- A finger grip that tightens the clamp between a drone's leg and its skid, with no tools.
- It turns an M4 hexagon nut, 7 mm across flats and 3.2 high, on a bolt that stands 10.5 mm out of the clamp's ear. The bolt itself can't turn.
- Wanted clamp force: about 400 N, which passes through the grip to the ear.
- Beside the bolt stands the leg's socket, 31 mm across, its axis 19.5 mm away. It rises 7 mm above the ear's face, and the grip must turn right round over it.
- On one of the two legs a survey kit's tube, when fitted, crosses above the bolt. It is 26 mm across in its sleeve, its underside is 4.5 mm above the bolt's axis, and it begins 9.5 mm out from the ear's face.
- Used with cold or gloved hands, in mud and dust.
- We need 120 a year.

A single wing on a round hub does this, printed in PA12 because 120 a year won't repay a mould.

The nut drops into a hexagon pocket, 7.1 mm across flats, onto a steel washer and a 5.5 mm floor. Floor, washer and nut take 9.2 mm of the bolt's 10.5, so the thread is fully engaged. The hub's foot is 8 mm across with a 4.5 mm hole, and 400 N on it is 12 MPa, well within PA12.

The nut is harder on the floor. Its bearing face is only 5.9 mm across, which by itself makes 35 MPa round the hole, and PA12 creeps under that until the clamp slackens. So a steel washer lies under the nut, 7 mm across and 0.5 mm thick: an M3 washer drilled out to 4.3 mm. That brings the floor down to 18 MPa. The pocket is deeper by the washer's thickness, which leaves 1.3 mm of bolt beyond the nut.

At the clamp force the steel thread takes about 0.17 N m. The hub's foot turns on the ear, PA12 on PA12, at a mean radius of 3.1 mm, and takes about 0.3 × 400 N × 3.1 mm = 0.37 N m. Together that is 0.54 N m. The wing reaches 20 mm; pushed at 17 mm, it asks for 32 N from a finger, which is firm but can be done in gloves.

Its underside leaves the hub 7.7 mm above the ear and climbs to 10.5 mm near the tip, so it passes about 3 mm over the socket. The survey kit's tube, where fitted, stops the wing after little more than half a turn, so that leg's clamp must be tightened before the kit goes on, and the wing must end up pointing down, clear of the tube. If it ends up pointing upward, don't slacken it to make room: unscrew the grip, turn the nut half round in its pocket, with the washer still under it, and tighten again. The hub is 11.6 mm across, which leaves 1.7 mm at the pocket's corners.

The model, in build123d:

```python
"""Tee lever. A wing on the clamp's nut; z is the screw's axis."""

import math
from build123d import *

CLEAR_M4 = 4.5
Z = Vector(0, 0, 1)
CUT = Mode.SUBTRACT


def turn(point, degrees):
    c, s = math.cos(math.radians(degrees)), math.sin(math.radians(degrees))
    return point[0] * c - point[1] * s, point[0] * s + point[1] * c


def polar(radius, degrees):
    return turn((radius, 0), degrees)


def outline(points):
    """A face through the corners (x, y) or (x, y, radius)."""
    corners, edges = [], []
    for before, here, after in zip(points[-1:] + points[:-1], points, points[1:] + points[:1]):
        p = Vector(*here[:2])
        a, b = (Vector(*before[:2]) - p).normalized(), (Vector(*after[:2]) - p).normalized()
        if len(here) > 2 and here[2]:
            half = math.radians(a.get_angle(b)) / 2
            leg = here[2] / math.tan(half)
            corners.append((p + a * leg, p + (a + b).normalized() * here[2] * (1 / math.sin(half) - 1), p + b * leg))
        else:
            corners.append((p, None, p))
    for (start, middle, end), following in zip(corners, corners[1:] + corners[:1]):
        if middle is not None:
            edges.append(Edge.make_three_point_arc(start, middle, end))
        if (following[0] - end).length > 1e-6:
            edges.append(Edge.make_line(end, following[0]))
    return Face(Wire(edges))


def both(half):
    return -half, half


def pad(points, z, mode=Mode.ADD, at=Location()):
    """An outline in x and y, extruded from z[0] to z[1]."""
    extrude(at * Plane.XY.offset(z[0]).location * outline(points), z[1] - z[0], dir=Plane(at).z_dir, mode=mode)


def flank(points, y, mode=Mode.ADD, at=Location()):
    """An outline in x and z, extruded from y[0] to y[1]."""
    extrude(at * Plane.XZ.offset(-y[0]).location * outline(points), y[1] - y[0], dir=Plane(at).y_dir, mode=mode)


def turned(profile, mode=Mode.ADD, at=Location()):
    """An outline in radius and z, revolved."""
    revolve(at * Plane.XZ.location * outline(profile), Axis(at), mode=mode)


def boss(start, way, d, length, mode=Mode.ADD, at=Location()):
    add(at * Solid.make_cylinder(d / 2, length, Plane(start, z_dir=way)), mode=mode)


def drill(start, way, d, depth, at=Location()):
    boss(start, way, d, depth, CUT, at)


LEVER_SEAT = 5.5  # a steel washer, 7 x 0.5, lies here and keeps the nut from sinking into the floor

with BuildPart() as lever:
    turned([(0, 0), (4, 0), (5.8, 3), (5.8, 12, 1), (0, 12)])
    flank([(0, 6.5), (19, 10.5, 2), (21, 19, 3), (13, 18, 3), (0, 12)], both(2))
    drill((0, 0, 0), Z, CLEAR_M4, 12)
    pad([polar(4.1, a) for a in range(30, 390, 60)], (LEVER_SEAT, 20), CUT)

result = lever.part
```
